This shaft carries one wheel of an indoor floor robot and brings it the motor's torque. All distances run outward from the gearhead's mounting face.

- The motor's own shaft ends at 21 mm.
- A coupling with a 6 mm bore reaches from 9 to 30.9. Its M3 set screw for your shaft is at 25.5.
- Two ball bearings, 6 mm bore, sit at 30.9 to 35.9 and 51.1 to 56.1. Their inner rings are 8.2 mm across.
- The wheel's hub, 6 mm bore, runs from 58 to 81, with an M3 set screw at 77.

Once coupling and hub are tight, nothing may shift endwise. The worst load is 42 N upward at 68, with 0.9 N m of torque. Floors are mopped, so expect damp. We need 200 a year.

The wheel's load acts 14.4 mm outside the middle of the outer bearing. That bends the shaft with 42 × 14.4 = 605 N mm, or 29 MPa at 6 mm diameter. Strength is no problem, so stainless steel 303 is chosen for damp floors and easy turning.

The shaft runs from 21.5 to 81 mm, 59.5 long, and stays 0.5 clear of the motor's shaft. It is 5.99 mm in diameter, so that bearings, coupling and hub slide on.

A collar fills the 1.9 mm between outer bearing and hub. With the coupling against the inner bearing, it fixes the shaft endwise. At 8 mm across it touches only the bearing's inner ring. Both bearing seats lie on the same side of the collar and are turned in one pass.

Each set screw gets a milled flat, 2.5 mm from the axis: 8 mm long at the coupling, 9 at the hub. The flats carry the torque and keep screw marks off the round seats. Both ends are chamfered 0.4.

The model, in OpenSCAD:

```openscad
// Axle. z = 0 is its inner end, 21.5 mm out from the gearhead's face, and z runs outward.
// Names that end in _U are distances from the robot's middle.

$fn = 96;
eps = 0.01;

WHEEL_U = 147;
ROW = 9;
HUB_PILOT = [12, 10];  // diameter and length
HUB_FLANGE = [28, 3];
HUB_BOSS = [14, 10];
MOTOR_U = 88;  // the gearhead's face
SHAFT_D = 6;
SHAFT_FLAT = 5.5;
BEARING_FLANGE = [15, 1.1];
NOSE_END = 55;
COLLAR_D = 8;
AXLE_U = 109.5;
AXLE_FLATS = [8, 9];
AXLE_PLAY = 0.01;
COLLAR_U = MOTOR_U + NOSE_END + BEARING_FLANGE[1];
HUB_U = WHEEL_U + ROW;
AXLE_L = HUB_U + HUB_FLANGE[1] + HUB_BOSS[1] - AXLE_U;

r = (SHAFT_D - AXLE_PLAY) / 2;
start = COLLAR_U - AXLE_U;
end = HUB_U - HUB_PILOT[1] - AXLE_U;

module flat_cutter(z, length) {
    translate([-SHAFT_D / 2, SHAFT_FLAT - SHAFT_D / 2, z])
        cube([SHAFT_D, SHAFT_D, length]);
}

module axle() {
    difference() {
        rotate_extrude()
            polygon([
                [0, 0], [r - 0.4, 0], [r, 0.4], [r, start],
                [COLLAR_D / 2, start], [COLLAR_D / 2, end],
                [r, end], [r, AXLE_L - 0.4], [r - 0.4, AXLE_L], [0, AXLE_L]
            ]);
        flat_cutter(-eps, AXLE_FLATS[0] + eps);
        flat_cutter(AXLE_L - AXLE_FLATS[1], AXLE_FLATS[1] + eps);
    }
}

axle();
```
